This is the body-side half of a toy robot's right thigh; we need 60,000 a year. Measure from the hip axis: up, ahead, and inward from the plane where the outer half closes on it.

- Hip: a 4 mm steel rod on the axis. The pelvis pad begins 23.7 mm in.
- Rocker: a 7 mm ball end, 4 mm thick, 7 up, 17 ahead and 15 in. The thigh must move it up and down with little slack.
- Link rod: 4 mm, fixed in the pelvis, parallel to the hip, 4 below and 15 ahead. The leg swings 10 degrees each way and has to stop there.
- Motor lead: its plug, 3.2 × 4.25 mm, passes through 9 above the axis.
- Shin: two bosses cross the wall about 10 in. One is 8.5 mm across, 60 below and 3 ahead; the other 6.4 mm, 64 below and 28 ahead.
- Outer half: two posts take 2.6 mm screws with 4.9 mm heads, and their 5.4 mm spigots enter this half by 1.5 mm. One is 9 below and 27 ahead; the other 26 below and 2 behind.

One leg may carry the whole robot, 9 N.

Every neighbour crosses this piece parallel to the hip axis, so I draw the mould that way and all the holes come out without slides. ABS with 1.6 mm walls is enough for 9 N and takes knocks.

The hip boss is 7 mm across at its end and stops 23.5 mm in, 0.2 mm short of the pelvis pad. Its bore is 4.1 mm, with a small lead-in for the rod.

At 10 degrees the link rod, 15.5 mm from the hip, moves 2.7 mm each way. Its slot is therefore 9.4 mm high, and the ends of the slot are the leg's stops. The rocker's window is 7.4 mm high, which leaves the ball 0.2 mm above and below. Both openings have a 1.2 mm sleeve inside, so that the load isn't borne by the edge of a thin skin. On their own, the two sleeves would come within 0.1 mm of each other, and mould steel that thin would break. A bridge therefore joins them wherever the gap would be narrower than 1 mm.

A 6 mm hole passes the plug, whose diagonal is 5.3 mm. Below, a narrower tongue enters the shin, with holes about 0.2 mm larger than the bosses. Two screw wells close the thigh from this less visible side.

CAD program (FreeCAD, mm):

```python
"""Right thigh inner."""

import math
import FreeCAD as App
import Part
from FreeCAD import Vector

# rows (x, y0, y1, top, n) rise along the global z; across is y, and heights count along the global x from the parting
HIP_Z = 170
ANKLE_Z = 38
LEG_Y = 15
THIGH_X = 47
LINK_OFFSET = (-15, -4)  # the link rod from the hip, back and up
WALL = 1.6
RIB = 1.2
DRAFT = 1.5
TAPER = 0.012
PLAY = 0.2
BORE_TAPER = 0.0095
FIT = 0.1
CLEAR_D = 2.8
POST_D, WELL_D, WELL_BOSS_D, SPIGOT, SEAT = 5.5, 5.4, 8, 1.5, 3.3  # SEAT: the head, from the parting
KNEE, KNEE_PEG, KNEE_PEG_D = (72, -3), (68, -28), 6
THIGH = [(-47, -47, 6, 19.5, 4), (-38, -46.5, 8, 20, 4), (-10, -36, 12, 20, 4), (19, -24, 14, 18.5, 4)]
THIGH_TONGUE = [(-70, -37, 3, 11, 4), (-56, -38, 3.5, 11.5, 4), (-38, -39, 4, 12, 4)]
THIGH_SCREWS = [(-9, -27), (-26, 2)]
HIP_ROD_D = 4
HIP_PAD = 23.3
LINK_ROD_D = 4
ROCKER_Z = 7
ROCKER_T = 4
ROCKER_END = 7
LEG_WIRE_Z = 9
LEG_WIRE_D = 6


def spline(points, ways):
    """The smooth curve through points at even parameters, with the given derivatives at its ends."""
    last = len(points) - 1
    speeds = [ways[0], *(Vector() for _ in range(last - 1)), ways[1]]
    for _ in range(40):
        for k in range(1, last):
            speeds[k] = ((points[k + 1] - points[k - 1]) * 3 - speeds[k - 1] - speeds[k + 1]) * 0.25
    poles = [points[0], points[0] + ways[0] * (1 / 3)]
    poles += [points[k] * 2 - points[k + 1] + (speeds[k] * 2 + speeds[k + 1]) * (1 / 3) for k in range(1, last)]
    poles += [points[-1] - ways[1] * (1 / 3), points[-1]]
    curve = Part.BSplineCurve()
    curve.buildFromPolesMultsKnots(poles, [4] + [1] * (last - 1) + [4], [float(k) for k in range(last + 1)], False, 3)
    return curve.toShape()


def half_section(x, y0, y1, top, n, slope, sunk, tilt=0):
    """Half an outline at x, from y0 to y1 and top high; n: 2 an ellipse, 6 nearly square. It leans in by slope."""
    middle, fine, leans = (y0 + y1) / 2, [], []
    for rim, steps in ((y1, range(80)), (y0, range(80, -1, -1))):
        lean = math.copysign(min(slope * top, 0.5 * abs(rim - middle)), rim - middle)
        leans.append(lean)
        for k in steps:
            rise, run = math.sin(k * math.pi / 160) ** (2 / n), math.sin((80 - k) * math.pi / 160) ** (2 / n)
            fine.append((middle + (rim - middle - lean * rise) * run, (top + sunk) * rise - sunk))
    along = [0]
    for a, b in zip(fine, fine[1:]):
        along.append(along[-1] + math.dist(a, b))
    points = []
    for k in range(15):
        s = along[-1] * k / 14
        i = min(sum(a <= s for a in along), len(fine) - 1)
        share = (s - along[i - 1]) / (along[i] - along[i - 1])
        y, high = (a + (b - a) * share for a, b in zip(fine[i - 1], fine[i]))
        points.append(Vector(high, y, x + tilt * high))
    ways = [Vector(way * top, -way * lean, way * tilt * top).normalize() * (along[-1] / 14) for way, lean in zip((1, -1), leans)]
    return Part.Wire([spline(points, ways), Part.LineSegment(points[-1], points[0]).toShape()])


def rounded(row, depth, power):
    """Rows that close an end over depth: a dome at power 1."""
    x, y0, y1, top, n = row
    middle, half = (y0 + y1) / 2, (y1 - y0) / 2
    return [(x + depth * (1 - math.sqrt(1 - f * f)), middle - half * f**power, middle + half * f**power, top * f, n)
            for f in (0.07, 0.13, 0.2, 0.3, 0.4, 0.5, 0.6, 0.7, 0.8, 0.87, 0.93, 0.97, 0.99, 1)]


def even(rows, count=24):
    """Rows at even steps, on curves that pass through the given ones and never overshoot them."""
    steps = [math.hypot(b[0] - a[0], max(abs(v - u) for u, v in zip(a[1:4], b[1:4]))) for a, b in zip(rows, rows[1:])]
    rates = [[(v - u) / h for u, v in zip(a, b)] for a, b, h in zip(rows, rows[1:], steps)]
    slopes = [rates[0], *([2 * p * q / (p + q) if p * q > 0 else 0 for p, q in zip(a, b)] for a, b in zip(rates, rates[1:])), rates[-1]]
    out = []
    for i in range(count):
        s, k = i * sum(steps) / (count - 1), 0
        while k < len(steps) - 1 and s > steps[k]:
            s, k = s - steps[k], k + 1
        t, h = s / steps[k], steps[k]
        out.append([(1 + 2 * t) * (1 - t) ** 2 * a + t * (1 - t) ** 2 * h * p + t * t * (3 - 2 * t) * b + t * t * (t - 1) * h * q
                    for a, b, p, q in zip(rows[k], rows[k + 1], slopes[k], slopes[k + 1])])
    return out


def open_end(wall):
    """How far a surface stops short of an open end: the room inside runs out through it."""
    return -0.4 if wall > 1 else 0.4 * abs(wall)


def body(rows, wall=0, start=None, end=None, sunk=0.3):
    """One side of a smooth solid through rows (x, y0, y1, top, n), wall inside its skin. It reaches a little past the parting.
    start, end: (depth, power) rounds that end; None leaves it open, with draft."""
    near = lambda k: (rows[max(k - 1, 0)], rows[min(k + 1, len(rows) - 1)])
    grow = lambda k, i: math.hypot(1, (near(k)[1][i] - near(k)[0][i]) / (near(k)[1][0] - near(k)[0][0]))
    rows = [(r[0], r[1] + wall * grow(k, 1), r[2] - wall * grow(k, 2), r[3] - wall * grow(k, 3), r[4]) for k, r in enumerate(rows)]
    for way, how in ((1, start), (-1, end)):
        first, *rest = rows[::way]
        first = (first[0] + way * (wall if how else open_end(wall)), *first[1:])
        rows = ((rounded(first, way * (how[0] - wall), how[1]) if how else [first]) + rest)[::way]
    rows = even(rows, 24 if start or end else 14)
    slopes = [math.tan(math.radians(DRAFT)) * min(max(grow(k, 1), grow(k, 2)), 4) for k in range(len(rows))]
    shares = [k / (len(rows) - 1) for k in range(len(rows))]
    tilts = [TAPER * ((not start) * (1 - share) - (not end) * share) for share in shares]
    sections = [half_section(*r, slope, sunk + abs(wall) / 4, tilt) for r, slope, tilt in zip(rows, slopes, tilts)]
    return Part.makeLoft(sections, True, False, False, 8)


def outline(hole, by, high):
    """A closed wire round a hole (x0, x1, y0, y1, radius), moved inward."""
    x0, x1, y0, y1, r = hole
    x0, x1, y0, y1 = x0 + by, x1 - by, y0 + by, y1 - by
    at = lambda x, y: Vector(high, y, x)
    if not r:
        return Part.makePolygon([at(x0, y0), at(x1, y0), at(x1, y1), at(x0, y1), at(x0, y0)])
    r -= by
    m = r * (1 - math.sqrt(0.5))
    runs = [(at(x0, y0 + r), at(x0 + m, y0 + m), at(x0 + r, y0)),
            (at(x1 - r, y0), at(x1 - m, y0 + m), at(x1, y0 + r)),
            (at(x1, y1 - r), at(x1 - m, y1 - m), at(x1 - r, y1)),
            (at(x0 + r, y1), at(x0 + m, y1 - m), at(x0, y1 - r))]
    edges = []
    for run, after in zip(runs, runs[1:] + runs[:1]):
        edges += [Part.Arc(*run).toShape(), Part.LineSegment(run[-1], after[0]).toShape()]
    return Part.Wire(edges)


def tapered(hole, levels):
    """A solid through the outline at each level (height, inset); its flat sides are true planes."""
    loft = Part.makeLoft([outline(hole, by, high) for high, by in levels], True, True)
    faces = []
    for face in loft.Faces:
        if isinstance(face.Surface, Part.BSplineSurface):
            ring = [v.Point for v in face.OuterWire.OrderedVertexes]
            face = Part.Face(Part.makePolygon(ring + ring[:1]))
        faces.append(face)
    shell = Part.Compound(faces)
    shell.sewShape()
    return Part.Solid(shell.Shells[0])


def drawn(hole, grow, low=-1, high=60):
    """An outline carried along the draw with draft: it narrows."""
    return tapered(hole, [(low, -grow), (high, TAPER * (high - low) - grow)])


def about(spot, low, r0, high, r1):
    """A cone or cylinder along the draw, with its seam askew."""
    base, axis = Vector(low, spot[1], spot[0]), Vector(1, 0, 0)
    if r0 == r1:
        solid = Part.makeCylinder(r0, high - low, base, axis)
    else:
        solid = Part.makeCone(r0, r1, high - low, base, axis)
    return solid.rotated(base, axis, -math.degrees(math.atan(0.6)))


def stud(spot, d, z0, z1, taper=0):
    """A round boss or bore along the draw, d across at z0, that grows by taper towards z1."""
    (low, r0), (high, r1) = sorted([(z0, d / 2), (z1, d / 2 + taper * abs(z1 - z0))])
    return about(spot, low, r0, high, r1)


def bore(spot, d, floor, mouth=-2):
    """A cored hole, d across at its floor."""
    return stud(spot, d, floor, mouth, BORE_TAPER)


def funnel(spot, d, face, lead):
    """The lead-in at the mouth of a bore."""
    return about(spot, face - lead - 0.3, d / 2 - 0.3, face + 0.3, d / 2 + lead + 0.3)


def half_shell(skin, wells, inside):
    """skin(0) hollowed by skin(WALL), with the ribs inside it and wells for screw heads. The spigot of a post enters each well."""
    bosses = [stud(spot, WELL_BOSS_D, -2, 60, TAPER) for spot in wells]
    holes = []
    for spot in wells:
        holes.append(stud(spot, WELL_D, SEAT, 70, TAPER).fuse([stud(spot, CLEAR_D, -1, SEAT + 1), stud(spot, POST_D + 0.1, -1, SPIGOT)]))
    above = Part.makeBox(200, 400, 400, Vector(0, -200, -200))
    shell = skin(0).common(above).cut(skin(WALL).cut([*inside, *bosses]))
    return shell.cut(holes)


def thigh_skin(wall):
    return body(THIGH, wall, (5, 1), (13, 0.6)).fuse(body(THIGH_TONGUE, wall, sunk=0.6))


def thigh_half(face, knee_d, inside, wells):
    drop = HIP_Z - ANKLE_Z
    part = half_shell(thigh_skin, wells, [stud((0, 0), HIP_ROD_D + 3, 0.2, 30, TAPER), *inside])
    part = part.fuse(stud((0, 0), HIP_ROD_D + 3, face, 15, TAPER))
    return part.cut([bore((0, 0), HIP_ROD_D + FIT, face + 0.1), funnel((0, 0), HIP_ROD_D + FIT, face, 0.4),
                     *(bore((up - drop, back), d + PLAY, 20) for (up, back), d in ((KNEE, knee_d), (KNEE_PEG, KNEE_PEG_D + 0.25)))])


def make_right_thigh_inner():
    (back, up), ball, r = LINK_OFFSET, ROCKER_END / 2 + PLAY, LINK_ROD_D / 2
    window = (ROCKER_Z - ball, ROCKER_Z + ball, -LEG_Y - ROCKER_T - 2.7, -LEG_Y + 2.2, 0)
    slot = (up - r - 2.65, up + r + 2.8, back - r - 1.1, back + r + 1.3, r + 0.5)  # the link's rod swings in it, and its ends stop the leg
    bridge = (up + r, ROCKER_Z - ball, back - r, back + r + 0.5, 0)  # joins the sleeves where mould steel between them would be too thin
    sleeves = [tapered(hole, [(deep, -RIB), (25, -RIB - 0.2)]) for hole, deep in ((window, 12.5), (bridge, 13), (slot, 13.5))]
    part = thigh_half(THIGH_X - HIP_PAD - PLAY, WELL_BOSS_D + 0.3, sleeves, THIGH_SCREWS)
    part = part.cut([*(drawn(hole, 0.2, high=25) for hole in (window, slot)), bore((LEG_WIRE_Z, 0), LEG_WIRE_D, 25, 5)])
    return part.removeSplitter()


result = make_right_thigh_inner()
Part.show(result)
```
